This is the removable palm-side shell over the elbow half of a robotic forearm; ten are needed a year. Take z from the elbow end along the arm's axis, with the palm toward -y. The fixed tray meets it at y = 3. At z = 0 the forearm's skin is 90 mm wide and 92 deep. At z = 115, where another cover is glued on, it is 93.5 by 90. The screws cross the skin at x = ±51, y = -4.5, z = 58, into bosses of the tray 2.8 mm beneath it, and at (-31, -37, 5), into one of the elbow cap 2.6 mm beneath. A guide bar inside reaches y = -35 at z = 72. Outside, a 10 mm wide rod end, centred on x = 0, pulls with 70 N, and briefly 330 N in a knock, on a 6 mm cross pin at y = -52.5, z = 17. It is used indoors, and opened for service.

A light shell with one loaded spot suits PLA filament printing, standing on the glued seam with a brim against warping. The wall is 2.5 mm. It grows to 5 mm over the last 4 mm before the seam, for glue area, and along a 3 mm wide spine inside.

The rod's pin needs support on both sides. Two ribs, 5 mm thick and 12 apart, stand out of the skin to y = -59. They run back to about z = 60, which spreads the pull into the shell. Each bears 35 N on 6 x 5 mm, about 1.2 MPa, and 5.5 MPa in a knock. The eyes are 7 mm, so the pin passes without reaming, and 3 mm of rib remains outside them. The pin's axis lies only 4.5 mm off the skin. A usual rod end for a 6 mm pin is about 20 mm across, so it would run 5.5 mm into a closed shell. A round window between the ribs, cut at 11 mm about the pin's axis, lets it in with 1 mm to spare, and it clears the elbow cap behind by about 0.7 mm. The pin's play in the eyes can take 0.5 mm of either. The window is 12 mm wide and about 20 long, and its end prints as a short bridge. The ribs carry the pull past it on both sides. It leaves a narrow gap to the inside round the rod end, which will do indoors. For service, the rod's pin is drawn before the cover comes off.

Three 3.4 mm holes with shallow spot faces take the screws. The long edge stops 0.2 mm short of the tray, so that the two never bind. How the three screws bear the rod's pull is still to be tested.

The model, in CadQuery:

```python
"""Rear cover."""

import math
import cadquery as cq

SEAM_Z = 115  # glued seam between the shell sections
SLEEVE_Z = 205  # forearm to wrist sleeve
CAP_Z = 260  # sleeve to wrist cap
PUSH = 0.2  # between printed faces that are pushed together or glued
M3_CLEAR = 3.4
FAR = 200  # length of cutters that pass right through
SLEEVE_ROWS = [(SLEEVE_Z - CAP_Z, -33, 31, 28.5, 2.1, 0), (-37, -32, 29.5, 27, 2.1, 0.5), (-18, -32, 29, 27, 2.1, 3), (0, -32, 29, 27, 2.1, 6)]
FOREARM_ROWS = [(0, -45, 45, 46, 2.3, 0), (29, -49, 49, 49, 2.2, 0), (58, -51, 51, 50, 2.15, 0), (86, -50.5, 50, 49, 2.1, 0),  # below the seam
                (SEAM_Z, -47, 46.5, 45, 2.1, 0), (145, -42, 41, 39, 2.1, 0), (175, -37, 35.5, 33, 2.1, 0),
                *[(CAP_Z + row[0], *row[1:]) for row in SLEEVE_ROWS[:2]]]
WALL, RIM = 2.5, 5  # of sleeve and shell; at their rims and glued faces
SPOT = 0.3
SPLIT_Y = 3  # between the tray, on the back, and the cover, on the palm side
SIDE_SCREW_Z, SIDE_SCREW_ANGLES = 58, (-85, 85)
END_SCREW_Z, END_SCREW_ANGLE = 5, -40
RIB_X, RIB_T, RIB_Y, RIB_EYE = 6, 5, -59, (-52.5, 17)  # the two ribs that take the rod of an elbow drive
ROD_END_D, ROD_END_ROOM = 20, 1  # the rod's end, and the room round it


def block(x, y, z):
    """A box between two values on each axis."""
    return (
        cq.Workplane("XY")
        .box(x[1] - x[0], y[1] - y[0], z[1] - z[0], centered=False)
        .translate((x[0], y[0], z[0]))
    )


def oval_point(angle, z, x0, x1, depth, fullness, swelling=0, inset=0):
    """A point of a rounded section, at an angle from -y toward +x; a swelling draws the -x side out into a flat nose."""
    a, b = (x1 - x0) / 2 - inset, depth - inset
    u, v = math.sin(math.radians(angle)), -math.cos(math.radians(angle))
    r = (abs(u / a) ** fullness + abs(v / b) ** fullness) ** (-1 / fullness)
    x, y = r * u, r * v
    if swelling and x < 0:
        x = max(x - 1.5 * swelling * math.exp(-(y / 16) ** 4), -a - swelling)
    return cq.Vector((x0 + x1) / 2 + x, y, z)


def oval(*row, inset=0, start=180):
    spots = [oval_point(start + 15 * k, *row, inset=inset) for k in range(24)]
    return cq.Wire.assembleEdges([cq.Edge.makeSpline(spots, periodic=True, parameters=list(range(25)))])


def row_at(rows, z):
    """The section of a skin at any height."""
    k = min(max(sum(row[0] <= z for row in rows), 1), len(rows) - 1)
    share = (z - rows[k - 1][0]) / (rows[k][0] - rows[k - 1][0])
    return tuple(u + (v - u) * share for u, v in zip(rows[k - 1], rows[k]))


def on_skin(rows, z, angle):
    """A plane on a skin, with its normal pointing out and x round it."""
    c, s = math.cos(math.radians(angle)), math.sin(math.radians(angle))
    return cq.Plane(origin=oval_point(angle, *row_at(rows, z)), xDir=(c, s, 0), normal=(s, -c, 0))


def screw_seat(plane):
    """Spot face and clearance hole through a wall."""
    spot_face = cq.Workplane(plane).workplane(offset=-SPOT).circle(3.1).extrude(2 + SPOT)
    return spot_face.union(cq.Workplane(plane).circle(M3_CLEAR / 2).extrude(-RIM - 1))


SIDE_SCREWS = [on_skin(FOREARM_ROWS, SIDE_SCREW_Z, angle) for angle in SIDE_SCREW_ANGLES]
END_SCREW = on_skin(FOREARM_ROWS, END_SCREW_Z, END_SCREW_ANGLE)
WIDE = (-FAR, FAR)


def forearm(inset=0):
    """The skin, in one unbroken face on the palm side."""
    return cq.Workplane(obj=cq.Solid.makeLoft([oval(*row, inset=inset) for row in FOREARM_ROWS]))


edge = SPLIT_Y - PUSH
quarter = block(WIDE, (-FAR, edge + 2), (-2, SEAM_Z + 2))

# the wall stays thick along the cover's spine and at the glued seam
room = (
    forearm(WALL)
    .intersect(quarter)
    .cut(block(WIDE, WIDE, (SEAM_Z - 4, SEAM_Z + 4)))
    .cut(block((-1.5, 1.5), WIDE, (20, 2 * FAR)))
)
core = forearm(RIM).intersect(quarter)
shell = forearm().intersect(block(WIDE, (-FAR, edge), (-2, SEAM_Z))).cut(core).cut(room)

ribs = (
    cq.Workplane("YZ")
    .workplane(offset=RIB_X)
    .polyline([(-40, 0), (-47, 0), (RIB_Y, 12), (RIB_Y, 22), (-48, 66), (-40, 66)])
    .close()
    .extrude(RIB_T)
    .mirror("YZ", union=True)
    .cut(cq.Workplane("YZ", origin=(-20, *RIB_EYE)).circle(7 / 2).extrude(40))
    .cut(forearm(1))
)

# window between the ribs, as the rod's end reaches through the skin
window = cq.Workplane("YZ", origin=(-RIB_X, *RIB_EYE)).circle(ROD_END_D / 2 + ROD_END_ROOM).extrude(2 * RIB_X)

cover = shell.union(ribs).cut(window)
for seat in (*SIDE_SCREWS, END_SCREW):
    cover = cover.cut(screw_seat(seat))

result = cover
```
